Four of these pads guide the ram of a press brake, so we need 600 a year. Each sits in a steel guide block that moves with the ram and slides up and down a hardened, ground steel way.

Measured from the way's face, the block's seat has its floor at 12.03 mm and its mouth at 7. The seat is a round bore of 56 mm. Running play should be 0.03 mm. A screwed pad in the same block bears on the back of the way, and the fitter sets the play with it. Grease arrives through an 8 mm hole in the middle of the seat's floor.

The stroke is 260 mm at up to 100 mm/s. Allow 15 kN on a pad, from a side thrust of one per cent of the pressing force. The fitter needs to correct the ram's plumb line at this pad. Expect scale and dust from sheet metal.

The pad must slide on hardened steel, carry 15 kN and let a fitter take a few hundredths off its face. Tin bronze CuSn12 suits all three: it runs well with grease and can be scraped by hand. The shape is round, so it is turned from bar and parted off.

It is 12 thick, which leaves the 0.03 play. Scraping widens that by what it takes off, and the screwed pad behind the way is then set closer by as much. Only 5 mm of it sits in the bore, so it is 0.08 oversize and pressed in; nothing else has to hold it.

A 5 mm hole leads the grease to a pocket 20 across and 1 deep in the sliding face. The remaining face is about 2,070 mm², so 15 kN makes 7.3 MPa. Chamfers of 0.5 on both rims help the pad into its seat and keep its edge from wiping the grease off the way.

The model, in OpenSCAD:

```openscad
// Guide pad. Its face is scraped at fitting, which sets the ram plumb over the die.

$fn = 96;

PAD_D = 56;
PAD_T = 12;
PAD_TIGHT = 0.08;
PAD_POCKET = [20, 1];
PAD_FEED = 5;

// From the feed hole out to a pad's face, which lies at z = 0.
function grease_pocket() =
    let (d = PAD_POCKET[0], deep = PAD_POCKET[1])
    [[PAD_FEED / 2, -deep], [d / 2, -deep], [d / 2, 0]];

module pad() {
    r = (PAD_D + PAD_TIGHT) / 2;
    rotate_extrude()
        polygon(concat(grease_pocket(), [
            [r - 0.5, 0],
            [r, -0.5],
            [r, 0.5 - PAD_T],
            [r - 0.5, -PAD_T],
            [PAD_FEED / 2, -PAD_T]
        ]));
}

pad();
```
